- Shows a mower's owner the height of cut, while he turns the adjusting key and looks down through a small opening.
- Datum: the lower end of the thread on the upright key shaft, on its axis.
- The shaft carries an M8 × 1 thread, 35 mm long. It makes 28.8 turns over the whole range of cut.
- A fixed steel scale stands upright 10 mm behind the axis. It is flat, 22 mm wide, and has ticks along both edges, 1.6 mm apart.
- The pointer must climb as the shaft turns, without turning itself.
- No load but friction; damp air, no grease.
- 2,000 a year, at the lowest cost.

The simplest pointer is a nut that the scale itself keeps from turning. Its rear edge is straight and lies 9.8 mm from the axis. With 0.2 mm of play to the scale it can twist by only about a degree.

On a pitch of 1 mm the nut climbs 28.8 mm. The thread is 35 mm long, so the pointer may be some 6 mm thick. I make it 5 mm, which gives five turns of thread.

Acetal slides dry on steel and does not swell much in damp air; white shows up against the scale. It is laser-cut from sheet, then drilled and tapped, so no mould is needed.

The edge at the scale is 22 mm wide and reaches the ticks on both sides. The height is read at the top face. Toward the front the piece narrows to 16 mm, with rounded corners, 8 mm from the axis.

CAD program (FreeCAD, mm):

```python
"""Height pointer. Its straight edge lies on the scale, which keeps it from turning; the height is read at its top face.

The origin lies on the shaft's axis at the pointer's underside, which climbs from 0.4 to 29.2 mm above the thread's lower end; x points back to the scale, z up.
"""

import FreeCAD as App
import Part
from FreeCAD import Vector

KEY_X = -314
POINTER_M = 8
POINTER_T, POINTER_R, POINTER_PLAY = 5, 8, 0.2
SCALE_X = KEY_X + 10
SCALE_W = 22


def upright_edges(shape, x):
    """The upright edges of the pointer's outline at x."""
    return [
        e for e in shape.Edges
        if abs(e.CenterOfMass.x - x) < 0.001 and abs(e.CenterOfMass.z - POINTER_T / 2) < 0.001
    ]


edge = SCALE_X - KEY_X - POINTER_PLAY
corners = [
    Vector(edge, -SCALE_W / 2, 0),
    Vector(edge, SCALE_W / 2, 0),
    Vector(-POINTER_R, POINTER_R, 0),
    Vector(-POINTER_R, -POINTER_R, 0),
]
pointer = Part.Face(Part.makePolygon(corners + corners[:1])).extrude(Vector(0, 0, POINTER_T))
pointer = pointer.makeFillet(6, upright_edges(pointer, -POINTER_R))
pointer = pointer.makeFillet(1, upright_edges(pointer, edge))
pointer = pointer.cut(Part.makeCylinder(POINTER_M / 2, POINTER_T))

result = pointer
Part.show(result)
```
